- Job: holds up one end of a table rib above a machine bed, and lets the finished table frame be bolted down and lifted off again.
- Below: the flat top of a steel bed beam, at least 100 mm wide (z = 0).
- Above: the flat underside of a steel tube rib, 50 wide with a 5 mm wall, at z = 110. It has a 13.5 mm hole for an M12 screw on the pad's axis. The screw and its key come in from above, through the rib.
- Load: 1.5 kN down, and 500 N sideways at the top from cutting.
- The tabletop is skimmed flat in place afterwards, so small differences in height between pads do no harm.
- Dry, dusty workshop.
- 640 a year.

The pad is a compression block with one thread, so I saw it from 50 mm square S235 bar, 110 long, and weld it to the beam. The square matches the rib's width, so the whole flat of the rib's underside has a seat: 30 mm, between the tube's 10 mm corner radii.

Stress doesn't size it. 1.5 kN on 50 x 50 is 0.6 MPa, and 500 N at 110 high bends the foot with 55 N m, or 2.6 MPa. A tube would do for strength, but it would need a top plate to take the thread; solid bar needs only a saw cut and a hole.

The M12 hole is 35 deep from the top. It is drilled and tapped after welding, so that heat doesn't shift it and the holes can be set out together over the bed.

The part in build123d (millimetres):

```python
"""Table pad."""

from build123d import *

BEAM_Z = 195  # underside of all beams
FRONT_BEAM = (250, 350, 8)
FRONT_TOP = BEAM_Z + FRONT_BEAM[1]
TABLE_Z = 840
BOARD_T, DECK_T, RIB = 25, 10, (50, 150, 5)
DECK_Z = TABLE_Z - BOARD_T - DECK_T
RIB_Z = DECK_Z - RIB[1]
PAD = 50
ORIGIN = [(0, 0)]
STANDING = (Align.CENTER, Align.CENTER, Align.MIN)


def over(points, z=0):
    return [Pos(x, y, z) for x, y in points]


def holes(spots, d, depth=None):
    with Locations(*spots):
        Hole(d / 2, depth)


with BuildPart() as pad:
    Box(PAD, PAD, RIB_Z - FRONT_TOP, align=STANDING)
    holes(over(ORIGIN, RIB_Z - FRONT_TOP), 12, 35)

result = pad.part
```
